This pad lines the cuff just below the elbow in a wearable arm brace, between a sleeved forearm of 43 mm radius and a rigid plate curved to 46 mm radius and 22 mm wide. Measured from the plate's crown, the strap slots begin 34.6 degrees to each side, and two countersunk screw heads, 6.7 mm across, lie about 1 mm deep in the plate 9.5 mm to each side on its centre line; a 2 mm key must reach them with the pad in place, yet the heads must not touch the arm. The arm pushes on the plate with up to 45 N, in an indoor setting with sweat, and three pads are needed a year.

The pad has to spread 45 N, keep sweat out and hide two screw heads. Closed-cell foam does this, cut flat from 3 mm sheet and bent into the plate, which fills the gap between the 43 and 46 mm radii. It is glued to the plate, as foam cut flat would otherwise spring out of the curve. No mould is needed for three a year.

It is 21 mm wide, so 0.5 mm of plate shows at each edge and no foam overhangs. It ends at the strap slots, 34.6 degrees from the crown, which leaves the tape free to run. That gives about 52 mm of length on the arm's side, and 45 N over 21 × 52 mm is 0.04 MPa.

Two 4 mm holes stand over the screws. They pass a 2 mm key with room for the slight slant between the radial hole and the upright screw. They are smaller than the 6.7 mm heads, so foam still covers each rim.

The model, in OpenSCAD:

```openscad
// Medium pad.

$fn = 96;

MEDIUM = [43, 48];
CUFF_T = 3;
PAD_T = 3;
PAD_W = 21;
PAD_KEY_HOLE_D = 4;
CROWN_SCREW_Y = 9.5;
SLOT_W = 2.5;
SLOT_BAR = 7;

function degrees(rad) = rad * 180 / PI;

// Angle from the crown to the middle of the round edge that the strap wraps.
function slot_angle(size) = size[1] - degrees(SLOT_BAR / (size[0] + PAD_T + CUFF_T / 2));

function pad_angle(size) = slot_angle(size) - degrees((CUFF_T / 2 + SLOT_W) / (size[0] + PAD_T));

function arc(r, from, to) = [
    for (i = [0:$fn]) let (a = from + (to - from) * i / $fn) r * [cos(a), sin(a)]
];

// A ring sector about the arm's axis X, centred on +Z.
module arch(inner, thick, half, width) {
    rotate([90, 0, 90])
        linear_extrude(width, center = true)
            polygon(concat(
                arc(inner + thick, 90 - half, 90 + half),
                arc(inner, 90 + half, 90 - half)
            ));
}

function key_hole_angle(size) = asin(CROWN_SCREW_Y / (size[0] + PAD_T / 2));

size = MEDIUM;
crowned = true;

module foam() {
    difference() {
        arch(size[0], PAD_T, pad_angle(size), PAD_W);
        if (crowned)
            for (side = [-1, 1])
                rotate([side * key_hole_angle(size), 0, 0])
                    translate([0, 0, size[0] + PAD_T / 2])
                        cylinder(d = PAD_KEY_HOLE_D, h = 2 * PAD_T, center = true);
    }
}

foam();
```
